On each side of a crawler's frame, a cross tube passes over a side beam and has to be held above it. Take the beam's top face as the datum. It is 80 mm wide, with edges rounded to 12 mm, and runs fore and aft. The cross tube's underside is 63 mm higher. That tube is 100 mm wide, fore and aft, with corners rounded to 12 mm, and its end is flush with the beam's outer side. An upright gusset ends 30 mm inboard of the beam's centre line, where it must meet a flat side of your part; it takes the sideways bending. Your part carries up to 19 kN down and, when the track pulls hardest, a fore-and-aft moment of 3.4 kN m at the datum. Mud and washing get everywhere. 400 are needed a year.

The fore-and-aft moment matters most, 3.4 kN m at the beam. So the section should be long in that direction, and I make it the full 100 mm of the cross tube. Across the beam it is 60 mm, which puts its flat side at the gusset and leaves the beam's rounded edges for the welds.

A piece of 100 × 60 × 6 mm tube in S235, sawn square to 63 mm, does this. Its section modulus is about 41 cm³, so bending gives 83 MPa, and the 19 kN adds 11 MPa. Together that is 40 % of the yield, which leaves the welds as the place to watch.

At the top, the front and rear walls meet the cross tube's rounded corners. Those two seams are open grooves and must be filled. The side walls meet its flat. Once welded, the post is closed at both ends and needs paint only outside.

The model, in FreeCAD:

```python
"""Cross post."""

import FreeCAD as App
import Part
from FreeCAD import Vector

LUG_H = 50
WHEEL_R = 85
SINK = 1  # how far the wheels press into the rubber
ROLLER_Z = LUG_H + WHEEL_R - SINK
ROLLER_HEIGHT = 48  # the housing's axle height
PAD_T = 15
BEAM_H = 100
BEAM_Z0 = ROLLER_Z + ROLLER_HEIGHT + PAD_T
BEAM_Z1 = BEAM_Z0 + BEAM_H
CROSS_W = 100
CROSS_H = 60
CROSS_WALL = 6
CROSS_TOP = 420


def oblong(w, h, r, length):
    block = Part.makeBox(w, h, length, Vector(-w / 2, -h / 2, 0))
    return block.makeFillet(r, [e for e in block.Edges if e.BoundBox.ZLength > length / 2])


def box_tube(w, h, wall, length):
    outside = oblong(w, h, 2 * wall, length)
    inside = oblong(w - 2 * wall, h - 2 * wall, wall, length)
    return outside.cut(inside)


result = box_tube(CROSS_W, CROSS_H, CROSS_WALL, CROSS_TOP - CROSS_H - BEAM_Z1)
Part.show(result)
```
